This part leads eight cables (one Ø5.4, three Ø4.2, four Ø3.5) round the outside of a robot's elbow, which turns 300° at up to 270°/s. The cables twist inside it.

Datum: where the elbow axis meets the forearm housing's side face. X points to the wrist, Z up, and Y into the face along the axis.

- Housing socket: Ø22.2, floor at X 101.4, Y 24.1, Z 57.4, with a Ø19 cable hole behind. It points outward and leans 15° away from the axis.
- A clip for Ø22 holds the part 37 mm along that line from the face.
- The other end enters a Ø42 hole in the link's head, centred near the axis at Y −96, and ends inside the head. The hole turns round it. A flared push-on bush for Ø22 covers this end, so that the cables don't rub on its rim.
- The link's head, Ø186 about the axis, reaches Y −109 with a 44 mm rounded edge. The part must pass round it.

The link's neck comes close at both ends of the swing, so run straight in towards the axis. Dust and splashes; 2,000 a year.

Twisting cables want a smooth, closed way without edges, and the socket and clip both suit a 22 mm round. A bent steel tube does this in one piece. I use precision tube in S235, 22 × 1.5 mm, so the 19 mm bore runs on into the housing's hole without a step.

The cables fill (5.4² + 3×4.2² + 4×3.5²) / 19² = 36% of the bore, which leaves them free to turn.

Two bends are enough. The first, on a 58 mm radius, turns the leg in across the link's head. The second, on 33 mm, turns it back into the hole on the axis. That is six diameters of the thickest cable. It is also only 1.5 tube diameters, so the tube is bent over a mandrel to keep it round. The leg stays straight for about 69 mm from the socket's floor, which gives the clip a true round to hold. The ends are deburred, and the tube is painted.

The model, in CadQuery:

```python
"""Cable guide. The axes point as in the brief, whose datum lies at (0, -80, -20) here."""

import math
import cadquery as cq

ELBOW_RISE = 20
CYCLO_S = dict(flange=18)
A3_SEAT = -62
GUIDE = dict(d=22, bore=19, bends=(33, 58), r=123, turn=29.5, slant=15, seat=25, knee=95, apex=(-5, -230, -3), hatch=-176, tail=22)  # its leg crosses the housing's side face at r from the elbow's axis, and slants away from it

turn = math.radians(GUIDE["turn"])
STAY_FACE = cq.Plane(
    origin=(0, A3_SEAT - CYCLO_S["flange"], -ELBOW_RISE),
    xDir=(math.cos(turn), 0, math.sin(turn)),
    normal=(0, -1, 0),
)


def on_leg(distance):
    """A point on the slanting leg, measured from the housing's side face."""
    slant = math.radians(GUIDE["slant"])
    return STAY_FACE.toWorldCoords(
        (GUIDE["r"] + distance * math.sin(slant), 0, distance * math.cos(slant))
    )


APEX = cq.Vector(*GUIDE["apex"])
HATCH = cq.Vector(0, GUIDE["hatch"], -ELBOW_RISE)
GUIDE_TAIL = (HATCH - APEX).normalized()  # it crosses the elbow's axis in the Ø42 hole
GUIDE_MOUTH = cq.Plane(origin=HATCH + GUIDE_TAIL * GUIDE["tail"], normal=GUIDE_TAIL)
GUIDE_CORNERS = [GUIDE_MOUTH.origin, APEX, on_leg(GUIDE["knee"]), on_leg(-GUIDE["seat"])]


def guide_path():
    """From the elbow axis, round the link's head and into the housing."""
    edges = []
    start = GUIDE_CORNERS[0]
    for i, radius in enumerate(GUIDE["bends"], 1):
        before, corner, after = GUIDE_CORNERS[i - 1 : i + 2]
        way_in = (corner - before).normalized()
        way_out = (after - corner).normalized()
        setback = radius * math.tan(way_in.getAngle(way_out) / 2)
        bend_start = corner - way_in * setback
        bend_end = corner + way_out * setback
        edges.append(cq.Edge.makeLine(start, bend_start))
        edges.append(cq.Edge.makeTangentArc(bend_start, way_in, bend_end))
        start = bend_end
    edges.append(cq.Edge.makeLine(start, GUIDE_CORNERS[-1]))
    return cq.Wire.assembleEdges(edges)


path = guide_path()
guide = (
    cq.Workplane(GUIDE_MOUTH)
    .circle(GUIDE["d"] / 2)
    .circle(GUIDE["bore"] / 2)
    .sweep(path)
)

result = guide
```
